Each track wheel of a mower turns on two sealed 6204 bearings (20 × 47 × 14) on a fixed axle. Something must keep the inner rings apart when the axle bolts clamp them.

Measured from the hub's inboard face:
- the inboard bearing fills 0 to 14, against a shoulder in the wheel;
- the outboard bearing fills 26 to 40; its seat is cut to 25.8, so its outer ring, pressed in like the other, stays 0.2 clear of the shoulder;
- the axle is 19.98 in diameter, the hub's bore between the seats 41;
- the inner rings' faces reach a diameter of 29; the seals start outside that.

The M8 axle bolts can clamp with about 17 kN. Nothing here may rub on the wheel or the seals. Six wheels a mower make 3,600 a year.

Length is the critical size: 12, the distance between the two inner rings. The wheel's own shoulder is 11.8 wide, so the clamp force goes from ring to ring through this sleeve and not through the balls.

The outside diameter is 27, which bears on the inner rings but stays 1 inside their edge and so off the seals. A bore of 20.25 slides over the axle without having to locate on it.

Between the rings' 1 mm bore rounding and the sleeve's 0.5 outer chamfer, each end bears on 151 mm². The full 17 kN presses on it with 113 MPa, which free-cutting steel takes without hardening. That steel suits a short sleeve turned from bar in thousands, since its chips break. Zinc plating protects it against damp in the hub.

The model, in build123d:

```python
"""Bearing spacer. Origin: its inboard end, 14 from the hub's inboard face; z points outboard."""

from math import acos, sin, tan
from build123d import *

EDGE = 0.5  # lead-in chamfer of turned pieces
WHEEL_HUB_W = 40
BEARING_BORE = 20
BEARING_W = 14
AXLE_D = 25  # its thick part, inboard of the bearings; it is 19.98 inside them
SPACER_D, SPACER_BORE = AXLE_D + 2, BEARING_BORE + 0.25
MID_SPACER_L = WHEEL_HUB_W - 2 * BEARING_W


def outline(*corners):
    """A face through corners (u, v) or (u, v, radius)."""
    points = [Vector(c[0], c[1]) for c in corners]
    ends, edges = [], []
    for k, corner in enumerate(corners):
        here, r = points[k], corner[2] if len(corner) > 2 else 0
        back, on = (points[k - 1] - here).normalized(), (points[(k + 1) % len(points)] - here).normalized()
        half = acos(back.dot(on)) / 2
        ends.append((here + back * r / tan(half), here + on * r / tan(half)))
        if r:
            edges.append(Edge.make_three_point_arc(ends[k][0], here + (back + on).normalized() * (r / sin(half) - r), ends[k][1]))
    edges += [Edge.make_line(ends[k - 1][1], ends[k][0]) for k in range(len(ends)) if (ends[k - 1][1] - ends[k][0]).length > 1e-6]
    face = Face(Wire(edges))
    return face if face.normal_at().Z > 0 else -face


def turned(*corners):
    """The half section of a turned piece, through corners (diameter, z) or (diameter, z, radius)."""
    return Plane.XZ * outline(*[(c[0] / 2, *c[1:]) for c in corners])


def sleeve_section(d, bore, length):
    return turned((bore, EDGE), (bore + 2 * EDGE, 0), (d - 2 * EDGE, 0), (d, EDGE), (d, length - EDGE), (d - 2 * EDGE, length), (bore + 2 * EDGE, length), (bore, length - EDGE))


with BuildPart() as spacer:
    revolve(sleeve_section(SPACER_D, SPACER_BORE, MID_SPACER_L))

result = spacer.part
```
